Close the rear end of a welding gun's sheet-steel housing, where all hoses and cables leave. Heights are from the underside of the housing's tray, a 1.5 mm folded steel channel that ends flat against this part. A 48 mm steel tube, which carries the rubber cable boot, passes through at 45 mm height on the centre line. Inside, a valve block hangs on two M4 screws, 12 mm either side of the centre at 84 mm. A removable cover slides over from above: inside it is 63 mm wide up to 82.7 mm, then narrows to 53.8 mm at its flat top, 96.5 mm high. The boot is tugged in use. Dust and drips must stay out; 200 a year.

A flat plate does this. I laser cut it from DC01 sheet, which welds to the tray and to the boot's tube, and the whole housing is then painted together.

The outline follows the inside of the cover with 0.3 mm to spare: 62.4 mm wide, sloping in above the shoulder, 96.2 mm high. With 0.1 mm the bare cover would slide on, but paint of 0.06 to 0.08 mm on both the plate's edge and the cover's inside takes 0.12 to 0.16 mm, and the painted cover would bind. With 0.3 mm, at least 0.14 mm is left after painting, yet dust finds only a hairline. The cover would bind on two neighbours too: it passes the housing's front bulkhead with 0.1 mm and the tray's sides with 0.05 mm. I ask their designers to draw the bulkhead's outline in by 0.2 mm and each side of the tray by 0.25 mm. The four upper corners have a 2 mm radius to clear the cover's bends.

The tube's hole is 48.2 mm, close enough to weld without filling a gap. It leaves only 7.1 mm of plate on either side, and there the boot's pull has to pass. I therefore use 2 mm sheet instead of the tray's 1.5 mm; it also stands the heat of the weld better at these narrow necks.

Two 4.5 mm holes take the valve block's screws from outside, with 0.5 mm play to line them up.

CAD program (FreeCAD, mm):

```python
"""Rear wall, in the welding gun's frame: x runs rearward, with the plate from 335 to 337; z runs up, with the tray's underside at 34."""

import math
import FreeCAD as App
import Part
from FreeCAD import Vector

PX = Vector(1, 0, 0)
SIDES = (-1, 1)
CLEAR = {3: 3.4, 4: 4.5, 5: 5.5, 6: 6.6, 8: 9, 10: 11}


def mirrored(half):
    """An outline from its half on the side of +u."""
    return half + [(-u, v) for u, v in reversed(half)]


CORE_X = 56
CORE_L = 118
BOX_X, BOX_END, BOX_W, BOX_END_W = CORE_X + CORE_L, 337, 56, 33  # half widths
BOX_TOP, TOP_W, TOP_END_W, BEVEL = 132, 40, 28, 3  # the bevel drops 3 for 1
WALL_T = 2
TRAY_Z = 34
TRAY_END = BOX_END - WALL_T
BOX_TAPER = math.degrees(math.atan2(BOX_W - BOX_END_W, BOX_END - BOX_X))
INSET = 1.55  # the tray lies this far inside the cover's outer face


def box_half(x, inset=0.0):
    return BOX_W + (BOX_END_W - BOX_W) * (x - BOX_X) / (BOX_END - BOX_X) - inset / math.cos(math.radians(BOX_TAPER))


def box_section(x, low, inset=0.0):
    top = TOP_W + (TOP_END_W - TOP_W) * (x - BOX_X) / (BOX_END - BOX_X) - 0.75 * inset
    side = box_half(x, inset)
    return mirrored([(side, low), (side, BOX_TOP - inset - BEVEL * (side - top)), (top, BOX_TOP - inset)])


COLLAR_Z = 79
COLLAR_D = 48
REAR_WALL = box_section(BOX_END, TRAY_Z, INSET + 0.25)  # 0.3 inside the bare cover, of which paint takes up to 0.16
REAR_WALL_R = 2  # upper corners
VALVE_Z = (107, 129)
VALVE_SCREW_Y = 12
VALVE_SCREWS = [(y * VALVE_SCREW_Y, sum(VALVE_Z) / 2) for y in SIDES]
REAR_WALL_CUTS = [(0, COLLAR_Z, COLLAR_D + 0.2), *[(*p, CLEAR[4]) for p in VALVE_SCREWS]]


def slab(points, start, end):
    corners = [Vector(start, y, z) for y, z in points]
    return Part.Face(Part.makePolygon(corners + corners[:1])).extrude(PX * (end - start))


piece = slab(REAR_WALL, TRAY_END, BOX_END)

# the four edges through the plate's thickness, above the tray's underside
upper = [
    e for e in piece.Edges
    if e.BoundBox.XLength > WALL_T / 2 and e.CenterOfMass.z > TRAY_Z + 1
]
piece = piece.makeFillet(REAR_WALL_R, upper)

for y, z, d in REAR_WALL_CUTS:
    piece = piece.cut(Part.makeCylinder(d / 2, WALL_T, Vector(TRAY_END, y, z), PX))

result = piece
Part.show(result)
```
